- Closes the top of the head of a small measuring instrument, over cables and a moving stem.
- Head seen from above, from the turning axis: 66 mm wide, with a nose of 33 mm radius, straight sides and a square back 112 mm behind the axis. It is 23 mm thick.
- Openings to close: a cable room 42 mm wide from 28 to 108 mm behind the axis, a side notch, a 31 mm bore on the axis, and screw holes round it.
- A cable outlet is screwed flat to the head's side over the notch, on the right as seen from above with the nose toward you. It runs from 24 to 64 mm behind the axis and stands 3 mm above the head's top.
- M3 threads, 7 mm deep, lie 27 mm to either side, level with the axis and 80 mm behind it.
- The stem on the axis rises to 2 mm below the head's top.
- No load but a hand; indoors, dust to be kept out.
- Taken off for service. Yearly need: 50.

A flat sheet does this job, since the stem stays below the head's top. I take 5052, 2.5 mm thick, laser-cut to the head's own outline so that the sides run flush. Beside the cable outlet that outline alone would leave no play: laser and jig can each put the edge 0.1 mm out, and it would then strike the outlet. So the edge on that side (+x) steps in by 0.3 mm from 23 to 65 mm behind the axis, which leaves at least 0.1 mm of play. The step leaves a slit over the notch that lets dust in, so once the cover is on, a strip of adhesive tape closes it from above, from the cover to the outlet; it is peeled off for service and renewed.

The thickness follows from the screws. Countersunk M3 heads keep the top smooth, and their cone is 1.7 mm deep, which leaves 0.8 mm of straight hole. In 1.5 mm sheet the cone would break through. M3 x 8 screws then enter 5.5 mm of the 7 mm threads.

One sheet covers cable room, notch, bore and screw holes together, so four screws open everything for service. The holes are drilled and countersunk in a jig after cutting; tumbling and anodising finish the piece.

The part in OpenSCAD (millimetres):

```openscad
// Top cover.

$fn = 192;

CLEARANCE = 3.4;  // M3
COUNTERSINK = 6.72;  // M3, ISO 10642
ARM_W = 66;
ARM_BACK = 112;
TOP_COVER_T = 2.5;
OUTLET_STEP = 0.3;  // keeps the edge off the cable outlet; tape closes the slit
OUTLET_STEP_Y = [23, 65];
WALL_X = 27;  // the screws in the head's side walls
TOP_COVER_SCREWS = [for (y = [0, 80], side = [-1, 1]) [side * WALL_X, y]];
eps = 0.01;

// Countersunk through hole, from the top face at z = 0 down
module countersunk(depth) {
    lead_in = (COUNTERSINK - CLEARANCE) / 2;
    translate([0, 0, -depth - eps])
        cylinder(d = CLEARANCE, h = depth + 2 * eps);
    translate([0, 0, -lead_in])
        cylinder(r1 = CLEARANCE / 2, r2 = COUNTERSINK / 2 + eps, h = lead_in + eps);
}

module slab(x0, x1, y0, y1) {
    translate([x0, y0])
        square([x1 - x0, y1 - y0]);
}

module arm_outline() {
    circle(d = ARM_W);
    slab(-ARM_W / 2, ARM_W / 2, 0, ARM_BACK);
}

module cover() {
    difference() {
        linear_extrude(TOP_COVER_T)
            difference() {
                arm_outline();
                slab(ARM_W / 2 - OUTLET_STEP, ARM_W / 2 + eps, OUTLET_STEP_Y[0], OUTLET_STEP_Y[1]);
            }
        for (p = TOP_COVER_SCREWS)
            translate([p[0], p[1], TOP_COVER_T])
                countersunk(TOP_COVER_T);
    }
}

cover();
```
